- This shaft carries the whole turning upper part of a manipulator on its column. Datum: the top face of the fixed housing; heights are from there.
- Two taper roller bearings, 90 × 140 × 32 mm: the upper cone's back at −14, the lower one's at −232, backs facing outward.
- Shaft seal for a 110 mm land, in the top 12 mm of the housing.
- Below the lower cone: a 0.5 mm sealing ring, a 1.75 mm tab washer with a 10 mm tab, and an M90 × 2 lock nut 16 mm wide that sets the preload.
- Above: a flange with a 100 mm bore, from +3 to +30, which seats on a face at +13.
- A 12 mm air hose runs up the middle and twists through 330 degrees.
- Loads: 5 kN·m of bending, 4 kN down.
- 200 a year.

Bending governs. At the upper bearing, a 90 mm shaft with a 50.8 mm bore has a section modulus of 64,300 mm³, so 5 kN·m gives 78 MPa. S355 carries that easily and welds well to the flange. The bore leaves 19 mm all round the hose, which can twist without rubbing.

It is turned from thick tube, 284 mm long, and its seats are ground. The upper cone is pressed on a seat 0.04 mm over size, against the shoulder of the 110 mm seal land. The lower seat is plain 90 mm, because that cone must slide when the nut sets the preload.

Above the land, a 114 mm collar 10 mm high gives the flange its stop, and a 99.9 mm neck centres it. The flange is welded at both ends of its bore. A keyway 4 mm deep and 10.4 mm wide runs in from the thread's end for the washer's tab.

The part in FreeCAD (millimetres):

```python
"""Column spindle. It stands on its threaded end: z = 0 is 254 mm below the housing's top face, the brief's datum."""

import math

import FreeCAD as App
import Part
from FreeCAD import Vector

PILOT_PLAY = 0.1
EDGE = 1
FLANGE_T = 22
SPIGOT = 5
BORE = 90
WIDTH = 32
SEAL_D = 110
SEAL_W = 12
NUT_W = 16
WASHER = 1.75
TAB = 10
KEYWAY = 4
SPAN = 232
HOLLOW = 50.8
NECK = 100
BEVEL = 10
SWIVEL_GAP = 3
SEAL_ROOM = 2
SHIELD_T = 0.5
THREAD_OUT = 3
KEYWAY_PLAY = 0.4
COLLAR_RISE = 2
JOURNAL_TIGHT = 0.04


def stepped(steps, edge, outward=1):
    """The (radius, z) line of a turned face, with every standing corner chamfered; outward is -1 for a bore."""
    line, z = [], 0
    for k, (d, length) in enumerate(steps):
        drops = [min(edge, outward * (d - steps[n][0]) / 4) if 0 <= n < len(steps) else edge for n in (k - 1, k + 1)]
        line += [(d / 2 - outward * drops[0], z), (d / 2, z + drops[0])] if drops[0] > 0.1 else [(d / 2, z)]
        z += length
        line += [(d / 2, z - drops[1]), (d / 2 - outward * drops[1], z)] if drops[1] > 0.1 else [(d / 2, z)]
    return line


# How far the spindle reaches past the far bearing.
spindle_end = math.ceil(SHIELD_T + WASHER + NUT_W + THREAD_OUT)

# From the thread's end: thread and sliding journal, press seat, seal land, and the collar and neck that are welded into that length of the flange's bore.
seat = FLANGE_T + SPIGOT
land = SEAL_W + SEAL_ROOM
steps = [
    (BORE, spindle_end + SPAN - land - WIDTH),
    (BORE + JOURNAL_TIGHT, WIDTH),
    (SEAL_D, land + SWIVEL_GAP),
    (SEAL_D + 2 * COLLAR_RISE, BEVEL),
    (NECK - PILOT_PLAY, seat - BEVEL),
]
inside = [(HOLLOW, sum(length for _, length in steps))]

line = stepped(steps, EDGE) + stepped(inside, EDGE, -1)[::-1]
points = [Vector(r, 0, z) for r, z in line]
half_section = Part.Face(Part.makePolygon(points + points[:1]))
piece = half_section.revolve(Vector(0, 0, 0), Vector(0, 0, 1), 360)

# for the washer's tab
floor = BORE / 2 - KEYWAY
half = (TAB + KEYWAY_PLAY) / 2
sides = Part.makePolygon([
    Vector(floor, -half, spindle_end),
    Vector(floor, -half, -spindle_end),
    Vector(floor, half, -spindle_end),
    Vector(floor, half, spindle_end),
])
round_end = Part.Arc(
    Vector(floor, half, spindle_end),
    Vector(floor, 0, spindle_end + half),
    Vector(floor, -half, spindle_end),
).toShape()
slot = Part.Face(Part.Wire(sides.Edges + [round_end]))
piece = piece.cut(slot.extrude(Vector(2 * KEYWAY, 0, 0)))

result = piece
Part.show(result)
```
